At each foot of a 35 kg drone a leg, two rails and a rubber foot come together, and this part joins them. Four per aircraft, 400 a year.

The origin is where the three tubes' axes meet, 34 mm above the ground. The leg is 25.4 mm across and leans 19° from upright, its top toward the aircraft's centre; it ends 30.8 mm from the origin. The rails are 22.2 mm across and level, at right angles to each other and each 45° from the inward direction. They end 29.1 mm out.

The foot sits below, in line with the leg, with the top of its skirt 19 mm from the origin. It has a plug 41.6 mm across and 16 long, above a skirt 46 across. The plug should be a tight press fit.

Landings are at 0.8 m/s, about 2.8 J for each foot, on stubble and in mud. Owners must be able to change a bent tube with hand tools.

Three tubes at odd angles would be slow to machine, and 400 a year pays for one mould. I use glass-filled nylon with walls of about 3 mm and draw it along the leg's axis.

That direction shapes the rest. The rails cannot have closed sockets without side cores, so each lies in a saddle that is open below and reaches 58 mm out. The leg has a round socket up to 62 mm. Walls along the draw have 0.6° of draft. The leg's hole is therefore drilled parallel afterwards, and the drill leaves a ledge for the leg to bear on.

One M4 cross bolt holds each tube. On the rails it also pulls the saddle's cheeks together. Nothing is glued, so a bent tube comes out with a key and a spanner.

Below is a cup with a mouth of about 40.4 mm, which grips the foot's plug by 1.2 mm. Its rim ends 8.6 mm above the ground, so the rubber touches first.

CAD program (FreeCAD, mm):

```python
"""Gear corner. The leg bears on the ledge that the drill leaves. A cross bolt holds it, and one draws each saddle's cheeks on to its rail."""

import math
import FreeCAD as App
import Part
from FreeCAD import Vector

CLEAR = {3: 3.4, 4: 4.5, 5: 5.5, 6: 6.6}


def polar(r, angle):
    return r * math.cos(math.radians(angle)), r * math.sin(math.radians(angle))


def tangent(point, r, side, centre=(0, 0)):
    """Where a line from the point touches a circle, anticlockwise (1) or clockwise (-1) from it."""
    dx, dy = point[0] - centre[0], point[1] - centre[1]
    x, y = polar(r, math.degrees(math.atan2(dy, dx) + side * math.acos(r / math.hypot(dx, dy))))
    return centre[0] + x, centre[1] + y


ARM_Z = 400  # arm axis above the ground
SHEET = 1.52
BAY = 60  # between the decks
FLOOR_Z = ARM_Z - BAY / 2
BELLY_Z = FLOOR_Z - SHEET
LEG_D = 25.4
GEAR_PLAY = 0.1
GEAR_DRAFT = 0.6
MOULD_WALL = 3
GEAR_SLOPE = math.tan(math.radians(GEAR_DRAFT))
LEG_LEAN = 19
RAIL_Z = 34
LEG_SPAN = (BELLY_Z - RAIL_Z) / math.cos(math.radians(LEG_LEAN))
LEG_LENGTH = 323
LEVEL = App.Rotation(Vector(0, 1, 0), LEG_LEAN)  # the horizontal, seen from a leg
SOCKET_PAD = 16.4
RAIL_BORE = 22.5
CORNER_R, CORNER_RIM, CORNER_PARTING, CORNER_RAIL, CORNER_LEG, CORNER_RAIL_BOLT, CORNER_LEG_BOLT = 23, -19, -1, 58, 62, 44, 48
RAIL_WALL, RAIL_PAD, PAD_FLAT, MOULD_FILLET, DRILL_STOCK = 2.6, 14.2, 4, 1.5, 0.7
LEG_SEAT = LEG_SPAN - LEG_LENGTH
CORNER_TOP = LEG_SEAT - 2
RAIL_WAYS = [LEVEL.multVec(Vector(*polar(1, a), 0)) for a in (135, -135)]


def rail_plane(heading):
    x_dir = Vector(0, 0, 1).cross(heading)
    x_dir.normalize()
    return App.Placement(Vector(0, 0, 0), App.Rotation(x_dir, heading.cross(x_dir), heading, "ZXY"))


RAIL_PLANES = [rail_plane(heading) for heading in RAIL_WAYS]  # Z along the rail, X along its bolt


def middle(edge):
    return edge.discretize(3)[1]


def new_edges(*shapes, combined):
    """The edges where the shapes meet, above the parting."""
    old = Part.Compound([e for s in shapes for e in s.Edges])
    return [e for e in combined.Edges
            if middle(e).z > CORNER_PARTING + 0.1 and Part.Vertex(middle(e)).distToShape(old)[0] > 1e-3]


def above(shape, z):
    """What the shape has above this height."""
    size = 4 * CORNER_RAIL
    return shape.common(Part.makeBox(size, size, size, Vector(-size / 2, -size / 2, z)))


def drilled(d, top, depth):
    """A hole that ends in the drill's point."""
    return [Part.makeCylinder(d / 2, depth, Vector(0, 0, top - depth)),
            Part.makeCone(0, d / 2, 0.3 * d, Vector(0, 0, top - depth - 0.3 * d))]


def pad_outline(r, pad, flat, z):
    """One flat with the lines that touch the circle, closed over the axis."""
    points = [(0, 0), tangent((pad, -flat), r, -1), (pad, -flat), (pad, flat), tangent((pad, flat), r, 1)]
    return [Vector(x, y, z) for x, y in points]


def tube_socket(r, pad, bolt, end):
    """The outside of a tube's socket: r at its mouth, and drawn out to two flats that stand pad from the axis at the bolt."""
    draw = end * GEAR_SLOPE
    r, pad = r + draw, pad + bolt * GEAR_SLOPE
    x, y = tangent((pad, PAD_FLAT), r, 1)
    touch = math.atan2(y, x)
    low = pad_outline(r, pad, PAD_FLAT, 0)
    high = pad_outline(r - draw, pad - draw, PAD_FLAT - draw * math.tan(touch / 2), end)
    faces = [Part.Face(Part.makePolygon(ring + ring[:1])) for ring in (low, high)]
    for i in range(len(low)):
        faces.append(Part.Face(Part.makePolygon([low[i - 1], low[i], high[i], high[i - 1], low[i - 1]])))
    flat_side = Part.Solid(Part.Shell(faces))

    origin, up = Vector(0, 0, 0), Vector(0, 0, 1)
    touch = math.degrees(touch)
    round_side = Part.makeCone(r, r - draw, end, origin, up, 180 - 2 * touch)
    pieces = []
    for turn in (90, 270):
        for side, start in ((flat_side, 0), (round_side, touch)):
            piece = side.copy()
            piece.rotate(origin, up, turn + start)
            pieces.append(piece)
    return pieces[0].multiFuse(pieces[1:]).removeSplitter()


def corner_cone(r, top, taper):
    """A body that has this radius at the parting."""
    bottom_r, top_r = (r - taper * (z - CORNER_PARTING) * GEAR_SLOPE for z in (CORNER_RIM, top))
    return Part.makeCone(bottom_r, top_r, top - CORNER_RIM, Vector(0, 0, CORNER_RIM))


def corner_cup(wall=0.0):
    """The corner's body; with a wall, the room inside it."""
    cup = corner_cone(CORNER_R - wall, CORNER_TOP - wall, 1)
    top_edge = max(cup.Edges, key=lambda e: e.CenterOfMass.z)
    return cup.makeFillet(MOULD_FILLET if wall else MOULD_WALL, [top_edge])


def saddle(plane, r, half, flat, bottom=CORNER_PARTING):
    """An arch along a rail; its cheeks stand half from the axis, and are flat from that height down."""
    right = [(half + CORNER_R * GEAR_SLOPE, -CORNER_R), (half - flat * GEAR_SLOPE, flat)]
    right += [tangent(right[1], r, 1)] if half > r else []
    left = [(-x, y) for x, y in reversed(right)]
    points = [Vector(x, y, 0) for x, y in left + right]
    crown = Part.Arc(points[-1], Vector(0, r, 0), points[0]).toShape()
    profile = Part.Wire(Part.makePolygon(points).Edges + [crown])
    arch = Part.Face(profile).extrude(Vector(0, 0, CORNER_RAIL))
    arch.Placement = plane
    return above(arch, bottom)


def rail_room(plane):
    """The groove that a rail lies in, up to the cup's wall."""
    groove = saddle(plane, RAIL_BORE / 2, RAIL_BORE / 2, 0, CORNER_PARTING - MOULD_WALL)
    wall = corner_cone(CORNER_R, CORNER_TOP, -1)
    room = groove.cut(wall)
    return room.makeFillet(MOULD_FILLET, new_edges(groove, wall, combined=room))


def corner_bore():
    """The leg's moulded hole, which is drilled parallel afterwards."""
    r = (LEG_D + GEAR_PLAY) / 2 - DRILL_STOCK
    return Part.makeCone(r - CORNER_LEG * GEAR_SLOPE, r, CORNER_LEG)


def corner_moulding():
    """A cup, Z up the leg, with the leg's socket and a saddle over each rail; the foot plugs its mouth."""
    corner = above(corner_cup(), CORNER_PARTING)
    for branch in (tube_socket(LEG_D / 2 + MOULD_WALL, SOCKET_PAD, CORNER_LEG_BOLT, CORNER_LEG),
                   *(saddle(plane, RAIL_BORE / 2 + RAIL_WALL, RAIL_PAD, PAD_FLAT) for plane in RAIL_PLANES)):
        before = corner
        corner = before.fuse(branch).removeSplitter()
        corner = corner.makeFillet(MOULD_FILLET, new_edges(before, branch, combined=corner))
    for plane in RAIL_PLANES:
        corner = corner.cut(rail_room(plane))
    corner = corner.fuse(corner_cone(CORNER_R, CORNER_PARTING, -1)).removeSplitter()
    for room in (corner_cup(MOULD_WALL), corner_bore()):
        corner = corner.cut(room)
    return corner


def bolt_hole(centre, axis):
    length = 2 * SOCKET_PAD + 2
    return Part.makeCylinder(CLEAR[4] / 2, length, centre - axis * (length / 2), axis)


corner = corner_moulding()
holes = drilled(LEG_D + GEAR_PLAY, CORNER_LEG, CORNER_LEG - LEG_SEAT)
holes.append(bolt_hole(Vector(0, 0, CORNER_LEG_BOLT), Vector(0, 1, 0)))
for heading, plane in zip(RAIL_WAYS, RAIL_PLANES):
    holes.append(bolt_hole(heading * CORNER_RAIL_BOLT, plane.Rotation.multVec(Vector(1, 0, 0))))
for hole in holes:
    corner = corner.cut(hole)

result = corner.removeSplitter()
Part.show(result)
```
